Design the anchor that joins a belt's end to the screw that tensions it. It sits in a long recess in a boom's side and must slide along it by some 6 mm while the belt is tightened.

Depths are from the boom's side. The recess is 72 mm wide with its floor at 14.5 mm; along its middle runs a keyway 16 mm wide, its floor at 17 mm. The belt is HTD 5M, 50 mm wide and 3.6 mm thick with 2.1 mm teeth pointing inward, its back at 3 mm. An M10 screw comes through the end plate, its axis at 9.5 mm depth, and reaches 25.5 mm past the plate. A cover 45 mm long and 71 mm wide keeps the belt down, with six M4 screws in two rows 60 mm apart at 14 mm pitch. Pull: 2.4 kN. Nothing may stand out of the boom's side. 800 a year.

Belt pull should reach the screw through one piece, so the grooves and the M10 thread share a block of 6061-T6, milled from flat bar and anodised.

The toothed face lies at 4.5 mm depth. Nine grooves at 5 mm pitch fill the cover's 45 mm; cut with a ball mill, they are 3 mm wide and 2.2 mm deep. The bed is 10 mm thick, with 7.8 mm left under the grooves. Belt and screw pull on different lines, so it also bends: at a groove about 5 MPa of tension and 25 MPa of bending, small for this alloy.

At the screw's end the block rises to the boom's side, 14.5 mm high and 34 mm long. Its thread is 26 mm deep, so the screw doesn't bottom even when all take-up is used. A 3 mm radius joins block and bed.

A 15 mm tongue runs in the keyway and keeps the plate straight as it slides.

The part in FreeCAD (millimetres):

```python
"""Toothed plate. The belt's pull runs from its teeth straight into the tension screw. X runs inward from the end that the screw enters; the toothed face lies at y = 0."""

import math

import FreeCAD as App
import Part
from FreeCAD import Vector

PITCH = {3: 0.5, 4: 0.7, 5: 0.8, 6: 1.0, 8: 1.25, 10: 1.5}
TAP_DRILL = {3: 2.5, 4: 3.3, 5: 4.2, 6: 5.0, 8: 6.8, 10: 8.5}
BOOM_W = 90.0
SIDE = BOOM_W / 2
RECESS_Y = 30.5
KEYWAY_W, KEYWAY_Y = 16.0, 28.0  # leads the toothed plates
TENSION_Y = 35.5
ROLLER_Y = 82.0
BELT_PITCH = 5.0
BELT_W = 50.0
BELT_T = 3.6
TOOTH_H = 2.1
ROLLER_D = 80.0
BELT_Y = ROLLER_Y - ROLLER_D / 2  # the back of the straight runs
CLAMP_W, CLAMP_BLOCK, CLAMP_R, CLAMP_THREAD, CLAMP_PLAY = 71.0, 34.0, 3.0, 26.0, 0.5  # the toothed plate's block takes the tension screw
GRIP_TEETH, GRIP_GROOVE, GRIP_DEPTH = 9, 3.0, 2.2
GRIP_L = GRIP_TEETH * BELT_PITCH
CLAMP_L = CLAMP_BLOCK + CLAMP_R + GRIP_L
GRIP_X = CLAMP_L - GRIP_L / 2  # the middle tooth, from the toothed plate's outer end
GRIP_Y = BELT_Y - BELT_T + TOOTH_H  # its face
GRIP_T = GRIP_Y - RECESS_Y
GRIP_SCREWS = [(a * 14.0, b * 30.0) for a in (-1, 0, 1) for b in (-1, 1)]


def on(axis, at, points):
    """Places on the face that looks along axis ("+Z", "-X", ...). Points are x, y on a Z face; y, z on an X face; x, z on a Y face."""
    k = "XYZ".index(axis[1])
    normal = Vector(*[float(axis[0] + "1") * (i == k) for i in range(3)])
    return [(Vector(*p[:k], at, *p[k:]), normal) for p in points]


def holes(places, *steps):
    """Stepped holes: each step is a diameter and its depth."""
    return [Part.makeCylinder(d / 2, depth, point, normal * -1) for point, normal in places for d, depth in steps]


def drill_depth(size, thread):
    return thread + 3 * PITCH[size]


def tapped(places, size, thread):
    return holes(places, (size, thread), (TAP_DRILL[size], drill_depth(size, thread)))


def slab(x, y, z):
    """A block between two values of each coordinate."""
    return Part.makeBox(abs(x[1] - x[0]), abs(y[1] - y[0]), abs(z[1] - z[0]), Vector(min(x), min(y), min(z)))


def both(size):
    return (-size / 2, size / 2)


# side profile, with the fillet between block and toothed face
z0 = -CLAMP_W / 2
start = Vector(CLAMP_BLOCK, CLAMP_R, z0)
end = Vector(CLAMP_BLOCK + CLAMP_R, 0, z0)
bend = CLAMP_R * (1 - math.sqrt(0.5))
outline = Part.makePolygon([
    start,
    Vector(CLAMP_BLOCK, SIDE - GRIP_Y, z0),
    Vector(0, SIDE - GRIP_Y, z0),
    Vector(0, -GRIP_T, z0),
    Vector(CLAMP_L, -GRIP_T, z0),
    Vector(CLAMP_L, 0, z0),
    end,
])
corner = Part.Arc(end, Vector(CLAMP_BLOCK + bend, bend, z0), start).toShape()
side = Part.Face(Part.Wire(outline.Edges + [corner]))
piece = side.extrude(Vector(0, 0, CLAMP_W))
key = slab((0, CLAMP_L), (KEYWAY_Y + CLAMP_PLAY - GRIP_Y, -GRIP_T), both(KEYWAY_W - 2 * CLAMP_PLAY))
piece = piece.fuse(key).removeSplitter()

# one groove, a slot along z with a rounded bottom
r, h = GRIP_GROOVE / 2, BELT_W / 2
slot = Part.Wire([
    Part.LineSegment(Vector(r, 0, -h), Vector(r, 0, h)).toShape(),
    Part.Arc(Vector(r, 0, h), Vector(0, 0, h + r), Vector(-r, 0, h)).toShape(),
    Part.LineSegment(Vector(-r, 0, h), Vector(-r, 0, -h)).toShape(),
    Part.Arc(Vector(-r, 0, -h), Vector(0, 0, -h - r), Vector(r, 0, -h)).toShape(),
])
groove = Part.Face(slot).extrude(Vector(0, -GRIP_DEPTH, 0))
bottom = [e for e in groove.Edges if e.CenterOfMass.y < -GRIP_DEPTH + 0.01]
groove = groove.makeFillet(GRIP_GROOVE / 2 - 0.01, bottom)

cuts = [groove.translated(Vector(GRIP_X + (k - GRIP_TEETH // 2) * BELT_PITCH, 0, 0)) for k in range(GRIP_TEETH)]
cuts += holes(on("+Y", 0, [(GRIP_X + x, z) for x, z in GRIP_SCREWS]), (4, GRIP_T))
cuts += tapped(on("-X", 0, [(TENSION_Y - GRIP_Y, 0)]), 10, CLAMP_THREAD)
for tool in cuts:
    piece = piece.cut(tool)

result = piece.removeSplitter()
Part.show(result)
```
